An adjusting screw must load a small spring inside a pressurised chamber without letting oil out, and this sliding piece stands between the two. It moves in a smooth 9 mm bore and carries an O-ring of 6.5 x 1.5 mm, in NBR of 90 Shore A. On its front it takes the spring, 8.5 mm outside, with up to 110 N. On its back presses the flat tip of an M6 set screw, which shifts it over 6.5 mm in all. The chamber holds mineral oil at up to 250 bar, between -20 and 90 °C. It is pushed into the bore back end first. One goes into each pump, 6,000 a year.

Oil pressure rules here, not the spring: 63.6 mm² × 25 MPa = 1.6 kN pushes the disc onto the screw. With the spring's 110 N that makes 1.7 kN on the screw's flat tip, which is 4 mm across: 135 MPa on 12.6 mm². Drawn free-cutting steel yields only above 350 MPa, so it is enough, and the piece drops complete from a bar lathe.

The disc is 8.9 mm in diameter, which leaves only 0.05 mm a side for the O-ring to squeeze into. The groove's floor lies 1.2 mm from the bore's wall and so compresses the 1.5 mm ring by a fifth. The groove is 2 mm wide, between two lands of 2 mm that also guide the disc. That makes it 6 mm long.

Both ends are flat, for spring and screw. The back edge has a 0.8 mm chamfer, which leads it into the bore.

The model, in CadQuery:

```python
"""Sensing disc."""

import cadquery as cq

DISC_T = 6
DISC_GROOVE = 2
SENSE = dict(bore=9)


def turned(*outline):
    """A solid of revolution about z, from (radius, z) corners."""
    return cq.Workplane("XZ").polyline(outline).close().revolve(360, (0, 0, 0), (0, 1, 0))


stage = SENSE

r, root, land = stage["bore"] / 2 - 0.05, stage["bore"] / 2 - 1.2, (DISC_T - DISC_GROOVE) / 2

result = turned((0, 0), (r, 0), (r, land), (root, land), (root, DISC_T - land), (r, DISC_T - land), (r, DISC_T - 0.8),
                (r - 0.8, DISC_T), (0, DISC_T))
```
